A two-stroke engine must idle without turning the helicopter rotor that it drives, then take it up by itself as it speeds up. Design the driving half of the clutch: it sits on a 12 mm crank with a 4 mm key and runs inside a phenolic lining of 56.5 mm bore and 12 mm length. It must pass 6 N m at 8,500 rpm, turning anticlockwise seen from above. The air is hot and dusty, nobody will adjust it in service, our shop has no wire eroder, and 150 are needed a year.

Separate shoes with pivots and coil springs would add parts that wear and need setting. I cut hub, springs and two shoes from one disc of heat-treated 42CrMo4, 56 mm across and 10 mm thick. At rest it clears the lining by 0.25 mm.

Each shoe hangs on a leaf 2.8 mm thick at the rim. Speed bends the leaf and throws the shoe outward. The shoe lies ahead of its leaf in the turning direction, so friction pulls it further into the lining.

A shoe weighs about 43 g. If it touches near 3,600 rpm, still to be tested, each presses with about 520 N at 8,500 rpm. Two shoes at a friction of 0.25 pass 2 × 520 × 0.25 × 0.028 = 7.3 N m.

The slots are 4.6 mm wide, room for a 4 mm end mill through 10 mm of steel. During milling a carrier holds the shoes, and it is faced off last. The keyway is broached, with 2.6 mm of steel left between it and the nearest slot.

The model, in build123d:

```python
"""Clutch rotor."""

import math
from build123d import *

LEAD_IN = 0.4
RUN = 0.06
CRANK_D = 12
CLUTCH_T = 10
CLUTCH_D = 56
CLUTCH_LEAF = 2.8
LEAF_SWEEP = 28
SHOE_RING, SHOE_GAP, SHOE_SWEEP, SHOE_TURNS = 13, 4.6, 145, (20, 200)  # the slot that frees each shoe
Z = Vector(0, 0, 1)
CUT = Mode.SUBTRACT


def block(xs, ys, zs, mode=Mode.ADD):
    with Locations((sum(xs) / 2, sum(ys) / 2, sum(zs) / 2)):
        Box(abs(xs[1] - xs[0]), abs(ys[1] - ys[0]), abs(zs[1] - zs[0]), mode=mode)


def cylinder(at, way, d, length):
    return Solid.make_cylinder(d / 2, length, Plane(Vector(at), z_dir=way))


def boss(at, way, d, length):
    add(cylinder(at, way, d, length))


def seat(at, way, d, depth):
    """A bore with a lead-in."""
    add([cylinder(at, way, d, depth), Solid.make_cone(d / 2 + LEAD_IN, d / 2, LEAD_IN, Plane(Vector(at), z_dir=way))], mode=CUT)


def prism(face, start, end, plane=Plane.XY, mode=Mode.ADD):
    extrude(plane.offset(start) * face, amount=end - start, dir=plane.z_dir, mode=mode)


def slot(a, b, width):
    with BuildSketch() as face:
        with Locations(Location(((a[0] + b[0]) / 2, (a[1] + b[1]) / 2, 0), math.degrees(math.atan2(b[1] - a[1], b[0] - a[0])))):
            SlotCenterToCenter(math.dist(a, b), width)
    return face.sketch.face()


def keyway(at, width, reach, length):
    """In a hub whose bore runs along z, toward +x."""
    block((0, reach), (-(width + RUN) / 2, (width + RUN) / 2), (at, at + length), CUT)


LEAF_RING = CLUTCH_D / 2 - CLUTCH_LEAF - SHOE_GAP / 2

with BuildSketch() as gap:
    SlotArc(Edge.make_circle(SHOE_RING, start_angle=0, end_angle=SHOE_SWEEP), SHOE_GAP)
    SlotArc(Edge.make_circle(LEAF_RING, start_angle=0, end_angle=LEAF_SWEEP), SHOE_GAP)
    add(slot((SHOE_RING, 0), (LEAF_RING, 0), SHOE_GAP))
    add(Rot(0, 0, SHOE_SWEEP) * slot((SHOE_RING, 0), (CLUTCH_D / 2 + SHOE_GAP, 0), SHOE_GAP))
with BuildPart() as rotor:
    boss((0, 0, 0), Z, CLUTCH_D, CLUTCH_T)
    for turn in SHOE_TURNS:
        prism(Rot(0, 0, turn) * gap.sketch.face(), 0, CLUTCH_T, mode=CUT)
    seat((0, 0, CLUTCH_T), -Z, CRANK_D, CLUTCH_T)
    keyway(0, 4, CRANK_D / 2 + 1.8, CLUTCH_T)

result = rotor.part
```
